We need a holder for the moving end of a plastic energy chain on a lifting carriage, 20 a year. It sits at the rear end of the carriage's side beam, which is a 4.76 mm upright web standing on the inner edge of a 40 mm wide tube. The web rises 207 mm above the tube and its end is open, so the same piece should stiffen it. The tube runs on 321 mm past the web's end.

Take the web's inner face and the tube's top as zero. The chain's end link is 60 mm wide and lies flat against a face square to the beam, flush with the web's end. It has two holes for M6, 24 mm apart on a level line, their middle 108 mm outward and 99 mm up. Chain, cables and hose hang from it with about 50 N and shake as the carriage starts and stops.

One flat plate does both jobs: it closes the end of the web and reaches out to the chain. The load is small, so I use the web's own thickness, 4.76 mm of laser-cut S235, which also welds evenly to it.

The inner edge runs 209 mm up the web and the bottom edge stands on the tube, which gives two weld lines at right angles. At the top the plate is 40 mm wide, as wide as the tube. From there it slopes down to an outer edge 138 mm from the web's inner face and 129 mm high, in line with the outer side of the chain. The 50 N hang in the plane of the plate, where it is stiffest. Two 6.6 mm holes take through bolts, so nothing needs tapping. It is powder coated with the carriage frame.

The part in build123d (millimetres):

```python
"""Energy chain bracket.

The web's inner face is at X = -770 and the tube's top at Z = 216; outward is -X.
The web ends at Y = 0, where the chain's end link lies against the plate.
"""

from types import SimpleNamespace as Sizes
from build123d import *

T5 = 4.76
CLEAR = {5: 5.5, 6: 6.6, 8: 9, 10: 11, 12: 13.5, 14: 15.5, 16: 17.5}
PAD_SCREWS = 24
WEB_IN = 770
LOWER_TUBE = (40, 80, 3)
LOWER_Z = 176
LOWER_TOP = LOWER_Z + LOWER_TUBE[1] / 2
WALL_TOP = 425
E_CHAIN = Sizes(x=-878, wide=60, high=35, pitch=45, r=120, top=2140, links=45, bend_z=180, end_z=315)


def holes(d, points):
    with Locations(*points):
        Circle(d / 2, mode=Mode.SUBTRACT)


def grid(du, dv, u=0, v=0):
    """Four points about (u, v); two if a spacing is nought."""
    return sorted({(u + i * du / 2, v + k * dv / 2) for i in (-1, 1) for k in (-1, 1)})


def contour(*corners):
    """A face through corners (u, v) or (u, v, radius)."""
    with BuildSketch(mode=Mode.PRIVATE) as face:
        Polygon(*[c[:2] for c in corners], align=None)
        for u, v, r in (c for c in corners if len(c) == 3):
            fillet(face.vertices().sort_by_distance((u, v, 0))[0], r)
    return face.sketch


edge = E_CHAIN.x - E_CHAIN.wide / 2
with BuildPart() as bracket:
    with BuildSketch(Plane.XZ):
        add(contour((edge, LOWER_TOP, 8), (-WEB_IN, LOWER_TOP), (-WEB_IN, WALL_TOP), (-WEB_IN - LOWER_TUBE[0], WALL_TOP), (edge, E_CHAIN.end_z + 30, 8)))
        holes(CLEAR[6], grid(PAD_SCREWS, 0, E_CHAIN.x, E_CHAIN.end_z))
    extrude(amount=-T5)

result = bracket.part
```
